- A two-wheel bogie rocks on this pin inside the leg of a pallet stacker, a few degrees each way.
- Load: 8.5 kN upward from the bogie, with the truck fully laden.
- The leg has two side plates, 9.53 mm thick and 118 mm apart over their outer faces, each with a 20.2 mm hole.
- The bogie brings two bronze bushes, bore 20.1 mm, which bear from 26.5 to 48.7 mm either side of the leg's middle.
- On the leg's outer face lies a 1.9 mm trim plate with a 9 mm hole on the pin's axis.
- On the inner side a fork passes 14 mm from the plate.
- The pin goes in from the inner side and must come out for bogie service.
- Floor dust; 80 a year.

Half the load, 4.25 kN, passes from each bush to the plate beside it. From the middle of one to the middle of the other is 16.6 mm, so the pin bends under 71 N m. At 19.96 mm diameter that is 90 MPa, which quenched and tempered 42CrMo4 carries easily. The diameter leaves 0.14 mm of play in the bushes and 0.24 mm in the plates.

It is a plain turned part. A head of 26 mm stops it at the inner plate. The head is only 3 mm thick, which leaves 11 mm to the passing fork.

The shank is 118 mm long and ends flush with the outer plate. An M8 thread, 16 mm deep, takes a screw through the trim. The trim bridges the 20.2 mm hole, so the screw keeps the pin from working back out. For service, one screw comes off and the pin is pushed inward. A 1 mm chamfer leads it through the bushes.

The part in OpenSCAD (millimetres):

```openscad
// Bogie pin. z = 0 is the head's seat on the leg's inner side, and z runs outward; the leg's middle is at z = 59.

$fn = 96;

PITCH = 1.25;  // M8
RUN = 0.04;
LEG_W = 118;
PIN_D = 20;
HEAD_D = 26;
HEAD_H = 3;
HEAD_CHAMFER = 0.5;
PIN_CHAMFER = 1;
TAP_D = 8;
TAP_DEPTH = 16;
eps = 0.01;

// A blind thread down from z = 0, drilled three pitches deeper; the hole ends in the drill's point.
module tap(d, pitch, depth) {
    drill_d = round((d - pitch) * 10) / 10;
    drill_depth = depth + 3 * pitch;
    rotate_extrude()
        polygon([
            [0, eps],
            [0, -drill_depth - 0.3 * drill_d],
            [drill_d / 2, -drill_depth],
            [drill_d / 2, -depth],
            [d / 2, -depth],
            [d / 2, eps]
        ]);
}

module bogie_pin() {
    head_r = HEAD_D / 2;
    pin_r = (PIN_D - RUN) / 2;
    rotate_extrude()
        polygon([
            [0, -HEAD_H],
            [head_r - HEAD_CHAMFER, -HEAD_H],
            [head_r, -HEAD_H + HEAD_CHAMFER],
            [head_r, 0],
            [pin_r, 0],
            [pin_r, LEG_W - PIN_CHAMFER],
            [pin_r - PIN_CHAMFER, LEG_W],
            [0, LEG_W]
        ]);
}

difference() {
    bogie_pin();
    translate([0, 0, LEG_W]) tap(TAP_D, PITCH, TAP_DEPTH);
}
```
